A pool robot's pump motor hangs inside a sealed box, with its shaft passing up through the lid into water at 0.34 bar. This flange closes that passage, carries two 8 × 16 × 7 mm lip seals true to the 8 mm shaft, and leads the motor's heat into the water. From the motor's face, which has a pilot 20 mm across and 3 mm high, the lid's underside lies at 4 mm and the impeller starts at 38 mm. The lid has a 38 mm window and, around it, a groove 1.5 mm deep for a 42 × 2 mm O-ring. Four 6.9 mm screw bosses stand at ±21 mm in both directions and clamp motor and lid together. The water is chlorinated, and 10,000 are made yearly.

Heat and seal alignment both call for metal here, and pool water calls for 316 stainless. It is turned from bar: boss, O-ring face and seal seat come from one chucking, so they are true to each other. The recess for the motor's pilot opens on the other face and is turned second, with the finished boss held in a collet; its runout to the seal seat must stay within 0.05 mm, since the seals' place on the shaft hangs on it.

A plate 52 mm across and 4 mm thick fills the space between motor and lid. It covers the O-ring and just fits between the four screw bosses. A recess of 20 × 3.3 mm takes the motor's pilot, which centres the seals on the shaft.

The 26 mm boss stands up through the window to 22 mm, well short of the impeller. Its 16 mm seat is 14 mm deep, exactly two seals, with a 5 mm wall around them. Below, the bore narrows to 12 mm, which stops the seals and clears the shaft.

The boss's side and the open ring around its foot give the water about 20 cm² of warm metal.

The part in FreeCAD (millimetres):

```python
"""Pump flange. Lies on the motor's face, which is at z = 100 here, and leads its heat to the water; the motor's pilot centres its two seals on the shaft."""

import math
import FreeCAD as App
import Part
from FreeCAD import Vector

SHAFT_D = 8
CORE_Z = (21, 104)
PUMP_Z = (42, 100)
PUMP_PILOT = (20, 3)
PUMP_PLATE_D = 52
PUMP_BOSS_D = 26
PUMP_BOSS_Z = 122
PUMP_SEAL = (16, 7)

CORE_RIM = CORE_Z[1]

z, top, r, seat, recess = PUMP_Z[1], PUMP_BOSS_Z, PUMP_BOSS_D / 2, PUMP_SEAL[0] / 2, PUMP_PILOT[0] / 2
fillet = 2

points = [
    (r, CORE_RIM + fillet), (r, top - 0.5), (r - 0.5, top), (seat + 0.4, top), (seat, top - 0.7),
    (seat, top - 2 * PUMP_SEAL[1]), (SHAFT_D / 2 + 2, top - 2 * PUMP_SEAL[1]),
    (SHAFT_D / 2 + 2, z + PUMP_PILOT[1] + 0.3), (recess, z + PUMP_PILOT[1] + 0.3), (recess, z + 0.4),
    (recess + 0.4, z), (PUMP_PLATE_D / 2, z), (PUMP_PLATE_D / 2, CORE_RIM), (r + fillet, CORE_RIM),
]
lines = Part.makePolygon([Vector(x, 0, h) for x, h in points])
middle = fillet * (1 - math.sqrt(0.5))
arc = Part.Arc(
    Vector(r + fillet, 0, CORE_RIM),
    Vector(r + middle, 0, CORE_RIM + middle),
    Vector(r, 0, CORE_RIM + fillet),
).toShape()
profile = Part.Face(Part.Wire(lines.Edges + [arc]))

result = profile.revolve(Vector(0, 0, 0), Vector(0, 0, 1), 360)
Part.show(result)
```
